One plug cuts the flight power on a small quadrotor. Its fixed half, a panel-type XT60, has to be held under the flat centre plate so that a hand can pull the other half away.

Datum: the plug's axis, mouth toward -y, with y = 0 at the back of the ears.

- Plug body: 15.6 wide, 8 high, from y = -8 to 8 mm, with soldered sleeves behind.
- Ears: 27 mm across, 8 high, from y = -4 to 0.
- Centre plate: 3 mm thick, its underside 4.2 mm above the axis, with 3.2 mm holes at x = ±11.5, y = 9 mm. The plug lies under a corner of it, rounded to a radius of 3 mm, which ends over the axis at y = -8.4 mm; the straight edges run back at 45° and are 9.6 mm to either side of the axis at y = 0.
- Pull or push on the plug: 40 N along y.
- Room: 12 mm below the plate.
- The plug is wired before it is fitted, and must be replaceable without cutting its leads.

One per craft, and one craft a year.

Forty newtons should go through the plug's ears, not through glue or its solder joints. I make an open-topped block that the wired plug drops into. Screwed up against the centre plate, it is shut by the plate itself, and two screws release the plug again. The plate's corner leaves the outer ends of the ears uncovered, but it lies over the full width of the plug's body from y = -1.8 mm back, so the plug cannot lift out. One piece with inside pockets: printed PA12.

The channel is 16 mm wide and the ear pocket 27.4 x 4.4 mm, 0.2 mm of play on each side. In front of the ears stands a lip 2.3 mm thick for the pull; behind them the block is solid for the push. If the floor helped nothing, 20 N on each ear would bend the 1.8 mm side wall with about 19 MPa, which PA12 stands.

Outside it measures 31 x 19.5 x 9.7 mm, within the room below the plate. The pilot holes are 2.3 mm, for 2.9 x 9.5 mm tapping screws, which bite 6.5 mm below the plate.

CAD program (FreeCAD, mm):

```python
"""Plug holder, drawn on the brief's datum, with z = 0 on the plug's axis and the centre plate above. Screwed up under the plate, it shuts the plug in; the ears bear on its pockets, pushed or pulled."""

import FreeCAD as App
import Part
from FreeCAD import Vector

PRINT_PLAY = 0.2
XT60_W = 15.6
XT60_T = 8
XT60_L = 16
EAR_SPAN = 27
EAR_T = 4
HOLDER_W, HOLDER_LIP, HOLDER_BACK, HOLDER_FLOOR, HOLDER_R = 31, 2.5, 13, 1.5, 3
HOLDER_SCREW_AT = (11.5, 9)
TAPPING_PILOT = 2.3
HOLDER_PILOTS = [(s * HOLDER_SCREW_AT[0], HOLDER_SCREW_AT[1]) for s in (-1, 1)]

floor = -XT60_T / 2
bottom = floor - HOLDER_FLOOR
height = HOLDER_FLOOR + XT60_T + PRINT_PLAY

part = Part.makeBox(HOLDER_W, HOLDER_BACK + EAR_T + HOLDER_LIP, height,
                    Vector(-HOLDER_W / 2, -EAR_T - HOLDER_LIP, bottom))
part = part.makeFillet(HOLDER_R, [e for e in part.Edges if e.BoundBox.ZLength > height / 2])

pilots = [Part.makeCylinder(TAPPING_PILOT / 2, height, Vector(x, y, bottom)) for x, y in HOLDER_PILOTS]

plug_w = XT60_W + 2 * PRINT_PLAY
plug = Part.makeBox(plug_w, 3 * XT60_L, 2 * XT60_T, Vector(-plug_w / 2, -3 * XT60_L / 2, floor))

ear_span = EAR_SPAN + 2 * PRINT_PLAY
ears = Part.makeBox(ear_span, EAR_T + 2 * PRINT_PLAY, 2 * XT60_T,
                    Vector(-ear_span / 2, -EAR_T - PRINT_PLAY, floor))

for tool in pilots + [plug.fuse(ears).removeSplitter()]:
    part = part.cut(tool)

result = part.removeSplitter()
Part.show(result)
```
